- Job: close a bay in the side of a machine bed and hold the electronics, so that fuses can be changed without lifting the machine.
- Datum: the bay's floor at the wall; y along the wall, z up.
- Bay: 90 deep, y 70–234 at 43 high, on to y 268 at 34 high. The wall goes 4 below the floor. The bay's corners are rounded to a radius of 10.5.
- M4 threads in the wall at y 65 and 273, z 18 and 46.
- Circuit board 80 × 148, centred 48 inside the wall at y 155, underside at z 6; six M3 holes on 70 × 136, two of them midway.
- Brake resistor, 25 W, with two M3 holes, 18.3 apart in depth and 19.8 along y, centred at y 244.5, 55 inside.
- Six M16 sockets from y 92 every 24, at z 33, each with a hexagon 19 across flats behind the panel; an M20 socket at y 246, z 19; a 25-pole D-sub at y 106, z 15.
- Chips outside; plugs are pulled by hand. 200 a year.

Everything must come out together, so panel and tray are one sheet with a single bend: a drawer behind four screws. I use 1.5 mm 5052-H32, which bends at an inside radius of 1.5 mm without cracking and carries heat away from the resistor. All openings are cut flat on the laser, so they cost no extra set-up.

The panel is 218 × 55 mm and overlaps the bay's ends by 10 mm, which gives the M4 screws their place. It stops 1 mm above the wall's lower edge. The tray is 178 mm wide and reaches 88 mm into the 90 mm bay.

The bay's floor is flat only from y 80.5 to 257.5, so the tray's edge at y 259 rides 0.11 mm up the rounded corner. A tray that ended at y 257.5 would leave the resistor's stud only 3.1 mm from its side. With the bend's tolerance on top, the 0.25 mm of play in 4.5 mm screw holes may not take the lift up, so the four holes are 5 mm wide: of their 0.5 mm of play, 0.39 mm is left for the bend.

The M16 sockets could turn in their round holes, so I have them tightened with a flat of the hexagon up. With the drawer lifted 0.11 mm by the rounded corner, a flat clears the bay's ceiling by 0.39 mm, and any further lift for the bend's tolerance comes out of that; a corner would foul it by 1.1 mm.

Beside the tray, slots 1.5 mm wide, which end 4.5 mm above the bay's floor, free the bend from the panel. Left open to the bay, they would let in fine chips, which could short the board. So I have both filled with silicone sealant, level with the panel's back, and left to cure before the board goes on. It is the neutral-curing kind, as the acetic one corrodes copper. The model below doesn't draw the sealant.

Holes for standoffs and studs are sized for pressed-in hardware, so no loose nuts lie under the tray. Three standoffs sit 5 mm from the tray's back edge and one stud 4.6 mm from its side, where about 6 mm is usual, so I have these edges held in a fixture during pressing; free, they would bulge.

CAD program (CadQuery, mm):

```python
"""Bay cover. A drawer: its panel holds the sockets, its tray the board and the brake resistor. With four screws out, the fuses can be changed where the machine stands.

The wall's face is at x = 128, with x pointing out of the bay; z = 0 is the bay's floor."""

import cadquery as cq

BASE_W = 128
PANEL_T, PANEL_Y, PANEL_Z, TRAY_Y, TRAY_L = 1.5, (60, 278), (-3, 52), (81, 259), 88
BOARD_AT = (80, 155)
BOARD_HOLES = (70, 136)
STANDOFF = (4.2, 6)
RESISTOR_AT = (73, 244.5)
RESISTOR_HOLES = (18.3, 19.8)
LEAD_Y, LEAD_PITCH, LEAD_Z = 92, 24, 33  # sockets of the stop circuit and of the Z, C, A, Y and X servos
LEAD_SOCKET, POWER_SOCKET, POWER_AT = (16, 19, 9), (20, 24, 16), (246, 19)  # thread, width across flats, height
SIGNAL_AT = (106, 15)
SIGNAL_CUTOUT = (42.5, 11.4)
SIGNAL_HOLES = 47
BAY_COVER_HOLE = 5  # wide for M4, as the tray's edge rides 0.11 up the bay's rounded corner and the bend has its tolerance

LEAD_PORTS = [(LEAD_Y + k * LEAD_PITCH, LEAD_Z) for k in range(6)]
RESISTOR_STUDS = [
    (RESISTOR_AT[0] + side * RESISTOR_HOLES[0] / 2, RESISTOR_AT[1] + side * RESISTOR_HOLES[1] / 2) for side in (-1, 1)
]
BAY_COVER_SCREWS = [(y, z) for y in (PANEL_Y[0] + 5, PANEL_Y[1] - 5) for z in (18, 46)]

back, inner, outer, relief = BASE_W - TRAY_L, BASE_W, BASE_W + PANEL_T, 3 * PANEL_T

panel = (
    cq.Workplane("XY", origin=(inner, PANEL_Y[0], PANEL_Z[0]))
    .box(PANEL_T, PANEL_Y[1] - PANEL_Y[0], PANEL_Z[1] - PANEL_Z[0], centered=False)
    .edges("|X")
    .fillet(2)
)
# the slots beside the tray are filled with silicone sealant
panel = panel.cut(
    cq.Workplane("XY", origin=(inner, TRAY_Y[0] - PANEL_T, PANEL_Z[0]))
    .box(PANEL_T, TRAY_Y[1] - TRAY_Y[0] + 2 * PANEL_T, relief - PANEL_Z[0], centered=False)
)

signal_cutout = cq.Sketch().rect(*SIGNAL_CUTOUT).vertices().fillet(3.4).reset()
panel = (
    panel.copyWorkplane(cq.Workplane("YZ", origin=(outer, 0, 0)))
    .pushPoints([SIGNAL_AT])
    .placeSketch(signal_cutout)
    .cutBlind(-PANEL_T)
    .pushPoints([SIGNAL_AT])
    .slot2D(SIGNAL_HOLES + 3.2, 3.2)
    .cutBlind(-PANEL_T)
    .pushPoints(LEAD_PORTS)  # each socket is tightened with a flat of its hexagon up
    .hole(LEAD_SOCKET[0] + 0.3)
    .pushPoints([POWER_AT])
    .hole(POWER_SOCKET[0] + 0.3)
    .pushPoints(BAY_COVER_SCREWS)
    .hole(BAY_COVER_HOLE)
)

tray = (
    cq.Workplane("XZ", origin=(0, TRAY_Y[1], 0))
    .moveTo(back, 0)
    .lineTo(outer - 2 * PANEL_T, 0)
    .tangentArcPoint((outer, 2 * PANEL_T), relative=False)
    .lineTo(outer, relief)
    .lineTo(inner, relief)
    .lineTo(inner, 2 * PANEL_T)
    .tangentArcPoint((inner - PANEL_T, PANEL_T), relative=False)
    .lineTo(back, PANEL_T)
    .close()
    .extrude(TRAY_Y[1] - TRAY_Y[0])
)
tray = (
    tray.copyWorkplane(cq.Workplane("XY", origin=(0, 0, PANEL_T)))
    .pushPoints([
        (BOARD_AT[0] + i * BOARD_HOLES[0] / 2, BOARD_AT[1] + j * BOARD_HOLES[1] / 2)
        for i in (-1, 1)
        for j in (-1, 0, 1)
    ])
    .hole(STANDOFF[0])
    .pushPoints(RESISTOR_STUDS)
    .hole(3)
)

result = panel.union(tray)
```
